Background: a row of uprights stands on a floor rail and helps to hold up the board under a dining table's top. A column beside them carries the same board.

- Distance from the rail's upper face to the board's underside: 726 mm. Uprights and column must end level within 0.5 mm.
- From below, two 4.5 × 50 screws enter 25 mm, 26 mm apart across the rail. From above, two 3.5 × 40 screws enter 25.5 mm, 32 mm apart. Both pairs are centred on the upright.
- The rail is 61 mm wide; don't stand out past it.
- Uprights follow each other every 64 mm along the rail, and at least 35 mm between them should stay open.
- The board above overhangs sideways, so give it a wide bearing.
- Leaning on the table's end may put 1,000 N on one upright.
- Knees and shoes touch it; it is wiped with a damp cloth.
- Needed: 18,000 a year, cheaply.

At 18,000 a year this should be a length of strip with four holes. I take painted MDF, 60 mm across the rail for a wide bearing and 25 mm along it, which leaves 39 mm open.

Buckling is the load case to check. With I = 60 × 25³ / 12 = 78,100 mm⁴ and a modulus of 2,500 MPa, a pinned 726 mm upright buckles at about 3,700 N, against 1,000 N asked.

The moulder rounds the four long edges to 1 mm. Every piece is then sawn at the same stop, set to match the column, because a long one would lift the board above off the others. Painting follows, and both ends are bored in a jig.

Board ends split without pilots. The foot gets 3 mm holes 24 deep and the head 2.5 mm holes 20 deep; the screw points cut the rest. The two pairs have different spacings, so an upright put in upside down doesn't line up with its screws.

The part in CadQuery (millimetres):

```python
"""Slat. Upright on a floor rail: long screws enter its foot, short screws its head."""

import cadquery as cq

THICK = 25
COLUMN_H = 751
SLAT_W = 60
SLAT_L = COLUMN_H - THICK
EDGE_R = 1  # on the edges that knees and shoes meet
LONG_PILOT = 3
SHORT_PILOT = 2.5
LONG_PILOT_DEPTH, SHORT_PILOT_DEPTH = 24, 20  # the screw's point cuts the rest of its way
PAIR = 32  # between the two screws in the head of a slat
FOOT_PAIR = 26  # closer in a slat's foot, so that it fits only with each pilot at its own screw

SLAT_FOOT_PILOTS = [(0, -FOOT_PAIR / 2), (0, FOOT_PAIR / 2)]
SLAT_HEAD_PILOTS = [(0, -PAIR / 2), (0, PAIR / 2)]

slat = (
    cq.Workplane("XY")
    .box(THICK, SLAT_W, SLAT_L, centered=(True, True, False))
    .edges("|Z")
    .fillet(EDGE_R)
    .faces("<Z")
    .workplane(origin=(0, 0, 0))
    .pushPoints(SLAT_FOOT_PILOTS)
    .hole(LONG_PILOT, LONG_PILOT_DEPTH)
    .faces(">Z")
    .workplane(origin=(0, 0, SLAT_L))
    .pushPoints(SLAT_HEAD_PILOTS)
    .hole(SHORT_PILOT, SHORT_PILOT_DEPTH)
)

result = slat
```
